The standing grip of a sample tester bolts to the outside of an 80 mm wide end plate, whose top is 16 mm above the drive screw's axis, and holds flexible samples level with the moving grip, 27 mm above that axis, against a 200 N pull, electrically isolated from the frame. The end plate has M5 threads 16 mm either side of the axis, at 16 mm below and 10 mm above; from its face protrude the screw's tail (3 mm, inside a 26 mm bearing that must stay free to float) and two M5 cap heads 28 mm either side and 2 mm below. A 10 mm wide clamp strip with two M4 screws 60 mm apart presses the sample down and is undone daily, and the rear edge carries a limit switch (two M2, 9.5 mm apart, their middle 3 mm from the end plate's face and 2 mm below the axis) and a cable clip (one M4, 10 mm from that face and 18.5 mm below the axis); the bench is 38 mm below the axis, and 50 jaws are made yearly.

Isolation decides the material: phenolic laminate, 20 mm thick, milled to 80 x 95 mm. The foot comes down to bench level.

A step 10 mm deep forms the ledge, 27 mm above the axis. The clamp strip fills its depth, so the wall behind backs the strip when a sample is pressed instead of pulled.

Daily clamping would wear threads in laminate. The ledge therefore has two M6 holes, 12 mm deep, for brass inserts with M4 threads. They leave 2 mm to the mounting face.

The mounting face has a 27 mm recess, 4.5 mm deep, for the screw's tail and floating bearing, and two 9 mm pockets over the cap heads. Without them the jaw would not sit flat.

The mounting screws are sunk 9 mm, with 11 mm of laminate under their heads. The pull acts 11 mm above the end plate and bends the jaw there with under 1 MPa.

CAD program (OpenSCAD, mm):

```openscad
// Fixed jaw. It lies on its mounting face, z = 0, with the origin on the drive screw's axis; +Y is up when it is mounted.

$fn = 96;
eps = 0.01;

PITCH = [[2, 0.4], [2.5, 0.45], [3, 0.5], [4, 0.7], [5, 0.8], [6, 1.0]];
TAP_DRILL = [[2, 1.6], [2.5, 2.05], [3, 2.5], [4, 3.3], [5, 4.2], [6, 5.0]];
CLEARANCE = [[2.5, 2.9], [3, 3.4], [4, 4.5], [5, 5.5], [6, 6.6]];
COUNTERBORE = [[2.5, 5], [3, 6], [4, 7.5], [5, 9]];
RUN_OUT = 2;  // pitches of drilled hole under a blind thread
WIDTH = 80;
AXIS_H = 38;
BASE_H = 20;
M5_HEAD_DEPTH = 5.5;
RODS = [[-28, -2], [28, -2]];
FLOATING = [10, 26, 8, 15.1];  // 6000 deep groove bearing
JAW_HOLES = [for (y = [-16, 10], x = [-16, 16]) [x, y]];
BLOCK_H = 34;
BLOCK_TOP = AXIS_H + BLOCK_H / 2;
SHEET = 10;  // thickness of the moving grip's plate
GRIP_H = BLOCK_TOP + SHEET;
SCREW_ROWS = [-30, 30];
FIXED_STRIP_W = 10;
INSERT_M = 6;
INSERT_TAP = 12;
JAW_T = 20;
JAW_H = 95;
JAW_HEAD_DEPTH = 9;
JAW_RELIEF = [FLOATING[1] + 1, 4.5];
SWITCH_HOLES = [-4.75, 4.75];
HOME_SWITCH = [3, -2];  // middle of a switch's holes: from the mounting face, above the axis
END_SWITCH = HOME_SWITCH;  // this jaw's limit switch
END_SWITCH_TAP = 6.5;  // the depth of its threads
CLIP_REACH = 8;
LEAD_WAY_H = BASE_H / 2;
SLEEVE_GRIP = 3;
CLIP_TAP = 10;
SLEEVE_SCREW = [WIDTH / 2, LEAD_WAY_H + SLEEVE_GRIP / 2 + CLIP_REACH - AXIS_H, JAW_T / 2];

// Holes go down along -z from a mouth at z = 0.
module bore(d, depth) {
    translate([0, 0, -depth])
        cylinder(d = d, h = depth + eps);
}

module tapped(m, depth) {
    bore(m, depth);
    bore(lookup(m, TAP_DRILL), depth + RUN_OUT * lookup(m, PITCH));
}

module counterbored(m, head_depth, depth) {
    bore(lookup(m, CLEARANCE), depth);
    bore(lookup(m, COUNTERBORE), head_depth);
}

module underneath(points) {
    for (p = points)
        translate([p[0], p[1], 0])
            rotate([180, 0, 0])
                children();
}

difference() {
    translate([-WIDTH / 2, -AXIS_H, 0])
        cube([WIDTH, JAW_H, JAW_T]);

    // the ledge lies level with the moving grip
    translate([-WIDTH / 2 - eps, GRIP_H - AXIS_H, -eps])
        cube([WIDTH + 2 * eps, JAW_H - GRIP_H + eps, FIXED_STRIP_W + eps]);

    for (p = JAW_HOLES)
        translate([p[0], p[1], JAW_T])
            counterbored(5, JAW_HEAD_DEPTH, JAW_T + eps);

    // room for the screw's end, and for its bearing to float
    underneath([[0, 0]])
        bore(JAW_RELIEF[0], JAW_RELIEF[1]);

    // over the end plate's two M5 cap heads
    underneath(RODS)
        bore(lookup(5, COUNTERBORE), M5_HEAD_DEPTH);

    for (y = SWITCH_HOLES)
        translate([WIDTH / 2, END_SWITCH[1] + y, END_SWITCH[0]])
            rotate([0, 90, 0])
                tapped(2, END_SWITCH_TAP);

    translate(SLEEVE_SCREW)
        rotate([0, 90, 0])
            tapped(4, CLIP_TAP);

    for (x = SCREW_ROWS)
        translate([x, GRIP_H - AXIS_H, FIXED_STRIP_W / 2])
            rotate([-90, 0, 0])
                tapped(INSERT_M, INSERT_TAP);
}
```
